- Protects motor leads from the edges of a slot milled through an aluminium housing.
- Slot: 42 × 10 mm with round ends, its length across the motor. It starts in a flat outer face and breaks into a bore of 125 mm.
- The bore's axis lies 79 mm below the flat face and 7 mm to one side of the slot's middle, so the wall is 16.5 mm thick at its thinnest and thicker towards the ends.
- Through it pass three 2 mm and two 1 mm leads, spread over 30 mm. Their plugs, 7 × 16 and 7 × 7 mm, must go through after it is fitted.
- It is pushed in from outside by hand and must stay put without glue.
- The housing reaches 120 °C.
- 2,000 a year.

Silicone suits both demands: it stands 120 °C and folds enough to be pushed through a slot smaller than its own lip. It is pressed in a mould.

A sleeve with a 1 mm wall lines the slot and leaves an opening of 40 × 8 mm. The 7 mm thick plugs pass with half a millimetre on each side.

Outside, a flange 1 mm thick reaches 1.5 mm past the slot and rests on the flat face. Inside, a lip reaches 0.8 mm past it and springs out behind the wall. The two hold the grommet from both sides.

The lip follows the curve of the 125 mm bore, whose axis is 7 mm off the slot's middle. The sleeve is therefore longer at one end than at the other, and the grommet fits only one way round.

The model, in build123d:

```python
"""Motor grommet."""

from build123d import *

LAND_H = 79
SEAT_D = 142
HOUSING_BORE = 125
LEAD_SLOTS = [(-7, -156, 42, HOUSING_BORE), (9, -190, 32, SEAT_D)]  # across, station, length, bore below
LEAD_SLOT_W, GROMMET_T, GROMMET_FLANGE, GROMMET_LIP = 10, 1, 1.5, 0.8


def grommet(across, station, length, bore):
    """It lines a lead slot: its flange lies on the land, z = 0, and its lip springs out in the bore."""
    bore_line = Location((0, -across, -LAND_H), (0, 90, 0))

    def outline(beyond):
        with BuildSketch() as sketch:
            SlotOverall(length + 2 * beyond, LEAD_SLOT_W + 2 * beyond, rotation=90)
        return sketch.sketch

    with BuildPart() as sleeve:
        extrude(outline(GROMMET_LIP), -LAND_H / 2)
        with Locations(bore_line):
            Cylinder(bore / 2, 2 * LEAD_SLOT_W, mode=Mode.INTERSECT)
        extrude(outline(0), -LAND_H / 2)
        with Locations(bore_line):
            Cylinder(bore / 2 - 1.5 * GROMMET_T, 2 * LEAD_SLOT_W, mode=Mode.SUBTRACT)
        extrude(outline(GROMMET_FLANGE), GROMMET_T)
        extrude(outline(-GROMMET_T), LAND_H / 2, both=True, mode=Mode.SUBTRACT)
    return sleeve.part


result = grommet(*LEAD_SLOTS[0])
```
